A vending machine's welded cabinet needs a cross member at the bottom of its rear door opening. It joins two upright posts, 40 x 40 mm, whose facing sides are 1,117 mm apart; it lies on the steel floor plate between them and finishes flush with their rear faces, where the door's sponge seal and a rubber bumper are stuck on. An air duct passes over it 42 mm above the floor plate. A door switch stands on top, held at two points 40 mm apart, their middle 300 mm to the left of the member's middle (seen from the machine's front) and 6 mm in from the rear face. A shove of 300 N at mid-length mustn't move the sealing face by more than 1 mm. Indoor use, 200 a year.

The member needs a flat rear face, a flat top and enough stiffness to keep the seal pressed. I take the posts' own size, 40 x 40 mm square tube, so both faces come flush without packing, and 2 mm stays free under the duct.

With a 2 mm wall its second moment is (40⁴ - 36⁴)/12 = 73,400 mm⁴. Taking the ends as free to turn, 300 N in the middle bends it by 0.57 mm; the welded ends make it less.

It is S235 tube, sawn square to 1,117 mm so that it drops between the posts for welding. The switch is held by 4.2 mm tapping screws, so the top wall gets two 3.3 mm pilot holes, drilled in a jig. They miss the rear wall's inside by 2.3 mm. Powder coating follows after the cabinet is welded.

The part in OpenSCAD (millimetres):

```openscad
// Rear sill.

$fn = 96;

eps = 0.01;

PILOT = 3.3;  // for ST4.2 tapping screws
SKIN = 1.5;
BODY_W = 1200;
BODY_R = 30;
BODY_D = 900;
TUBE = 40;
TUBE_WALL = 2;
TUBE_R = 3;
INSIDE_X = BODY_W / 2 - SKIN - TUBE;
POST_Y = BODY_D / 2 - BODY_R - TUBE / 2;
SWITCH_SCREWS = [-20, 20];
REAR_SWITCH_AT = [-300, POST_Y + 14];

CROSS_L = 2 * INSIDE_X;


module rounded_rectangle(w, h, r) {
    offset(r = r)
        square([w - 2 * r, h - 2 * r], center = true);
}


// A length of hollow section along x.
module box_tube(length, w = TUBE, h = TUBE) {
    rotate([90, 0, 90])
        linear_extrude(height = length, center = true)
            difference() {
                rounded_rectangle(w, h, TUBE_R);
                rounded_rectangle(w - 2 * TUBE_WALL, h - 2 * TUBE_WALL, TUBE_R - TUBE_WALL);
            }
}


module rear_sill() {
    difference() {
        box_tube(CROSS_L);
        for (x = SWITCH_SCREWS)
            translate([REAR_SWITCH_AT[0] + x, REAR_SWITCH_AT[1] - POST_Y, TUBE / 2 - TUBE_WALL - eps])
                cylinder(d = PILOT, h = TUBE_WALL + 2 * eps);
    }
}


rear_sill();
```
